- Needed: 300 a year, two for each grapple.
- Job: closes the back of a grapple shell, so that rubble does not fall through.
- Datum: the shell's pivot, shell open; sizes are outward, then up.
- Side plates: 960 apart inside. Their back edge has a radius of 300 about (240, -154), then runs straight down, 3° off upright, from (540, -138).
- Cross tube: 127 in diameter, centred at (116, 72), at the upper end.
- Blade seat: 25 thick, its top edge 302 down the straight, its outer face in line with the side plates' edges.
- All joints are welded.
- Load: half of a 4,600 kg payload, thrown in as rubble; the outside is dragged over the ground.
- Mass counts: the grapple has a limit.

Rubble scours this plate from inside and the ground from outside, so it is of wear steel 450 HB. At 10 thick it weighs about 62 kg, and each further millimetre would add 6 kg to a shell.

It is cut by laser as a plain rectangle and rolled: 302 straight, a bend of 87°, then about 90 straight to the cross tube. The inside radius of 280 is 28 times the thickness, gentle enough for this hard plate.

I set the skin 10 inside the back edges of the side plates, so its outer radius is 290. The 20 thick edges then meet the ground first, and the step makes a corner for a fillet weld along each side. At the blade seat the same step leaves 10 outside and 5 inside, again corners for welds. The upper end stops at the tube's round, which makes its own groove.

CAD program (build123d, mm):

```python
"""Skin."""

from math import atan2, cos, degrees, radians, sin, sqrt, tan
from build123d import *

def polar(r, angle, centre=(0, 0)):
    return centre[0] + r * cos(radians(angle)), centre[1] + r * sin(radians(angle))


SHELL_WIDTH, SHELL_SIDE_T = 1000, 20
SHELL_INSIDE = SHELL_WIDTH - 2 * SHELL_SIDE_T
TUBE_AT, TUBE_D = (116, 72), 127
BACK_AT, BACK_R, BACK_LEAN = (240, -154), 300, 3
SKIN_T, SKIN_SUNK = 10, 10
BACK_START = polar(BACK_R, BACK_LEAN, BACK_AT)  # lip sizes run from here down the straight back
SEAT_FROM = 302


def facing_up(face):
    return face if face.normal_at().Z > 0 else -face


def folds(corners):
    """Each bend of a plate whose outer face runs through corners (x, y, r), turning left: centre, outer radius, direction of its start, angle."""
    found = []
    for a, (x, y, r), b in zip(corners, corners[1:-1], corners[2:]):
        coming, going = degrees(atan2(y - a[1], x - a[0])), degrees(atan2(b[1] - y, b[0] - x))
        angle = (going - coming) % 360
        found.append((polar(r / cos(radians(angle / 2)), coming + angle / 2 + 90, (x, y)), r, coming - 90, angle))
    return found


def stations(corners, step=360):
    """Places along a bent plate's outer face, each with the direction of its outward normal."""
    bends = folds(corners)
    found = [(corners[0], bends[0][2])]
    for centre, r, start, angle in bends:
        count = int(angle // step) + 1
        found += [(polar(r, start + angle * k / count, centre), start + angle * k / count) for k in range(count + 1)]
    return found + [(corners[-1], found[-1][1])]


def strip(corners, t):
    """The section of a bent plate."""
    places = stations(corners)
    with BuildSketch() as sketch:
        with BuildLine():
            for depth in (0, t):
                for (p, out), (q, next_out) in zip(places, places[1:]):
                    ends = polar(-depth, out, p), polar(-depth, next_out, q)
                    if abs((next_out - out + 180) % 360 - 180) < 1e-6:
                        Line(*ends)
                    else:
                        TangentArc(*ends, tangent=polar(1, out + 90))
            for p, out in (places[0], places[-1]):
                Line(p, polar(-t, out, p))
        make_face()
    return facing_up(sketch.face())


def on_back(down, depth=0):
    return polar(-depth, BACK_LEAN, polar(down, BACK_LEAN - 90, BACK_START))


SKIN_R = BACK_R - SKIN_SUNK
SKIN_TOP = BACK_AT[1] + SKIN_R
SKIN_PATH = [on_back(SEAT_FROM, SKIN_SUNK), (BACK_AT[0] + SKIN_R * tan(radians(45 - BACK_LEAN / 2)), SKIN_TOP, SKIN_R),
             (TUBE_AT[0] + sqrt((TUBE_D / 2) ** 2 - (SKIN_TOP - SKIN_T - TUBE_AT[1]) ** 2), SKIN_TOP)]

with BuildPart() as skin:
    extrude(strip(SKIN_PATH, SKIN_T), SHELL_INSIDE / 2, both=True)

result = skin.part
```
